- Keeps the outer rings of two taper roller bearings apart inside a pivot housing, and lets grease reach both.
- Datum: the back of the first outer ring. The back of the second is 86 mm away, with a 1 mm shim in front of it.
- Housing bore: 62 mm. The part slides in by hand.
- The bearings' cages need a clear bore of at least 55 mm beside each ring.
- Grease enters through one threaded port in the housing's wall, 43 mm from the datum. The part may come to rest at any angle.
- Thrust from the leg passes from ring to ring: 10 kN at worst.
- Sixty a year.

86 mm less the shim leaves a length of 85 mm. The outside is 61.9 mm, so it slides into the housing, and the bore is the 55 mm that the cages need. That makes a wall of 3.45 mm.

Nothing sets the sleeve's angle, so the grease port may face any part of it. A groove 12 mm wide and 1.5 mm deep therefore runs round the outside at the port's height, and one Ø6 drill passes through both walls from there. Grease enters the groove, runs round and comes in at two places.

The groove is the weakest section: 1.95 mm of wall, about 325 mm² after the holes. 10 kN makes 31 MPa there, which is light for C45. The sleeve is turned from tube, which wastes little metal, and then cross-drilled. Its two end faces must be parallel, as they align the bearings.

The part in OpenSCAD (millimetres):

```openscad
// Upper sleeve. z runs along its axis from the pivot's centre: the datum, the back of the first outer ring, is at z = 92.

$fn = 96;

EDGE = 0.6;  // lead-in on turned edges
SHIM_T = 1;  // picked at assembly so that each cap nips its bearings

// Bearing 30206
bearing_od = 62;
bearing_c = 14;
abutment = 55;

FACE = 72;
CAP_SPIGOT = 6;
length = 126;
tail = FACE + length;
middle = FACE + length / 2;
cups = [FACE + CAP_SPIGOT + bearing_c, tail - CAP_SPIGOT - bearing_c];  // their backs

GREASE_GROOVE = [12, 1.5];  // wide, deep
GREASE_HOLE = 6;

module sleeve_section() {
    r = (bearing_od - 0.1) / 2;
    z0 = cups[0];
    z1 = cups[1] - SHIM_T;
    wide = GREASE_GROOVE[0];
    deep = GREASE_GROOVE[1];
    polygon([
        [abutment / 2, z0],
        [r - EDGE, z0],
        [r, z0 + EDGE],
        [r, middle - wide / 2],
        [r - deep, middle - wide / 2],
        [r - deep, middle + wide / 2],
        [r, middle + wide / 2],
        [r, z1 - EDGE],
        [r - EDGE, z1],
        [abutment / 2, z1]
    ]);
}

difference() {
    rotate_extrude() sleeve_section();
    translate([0, 0, middle])
        rotate([90, 0, 0])
            cylinder(d = GREASE_HOLE, h = bearing_od, center = true);
}
```
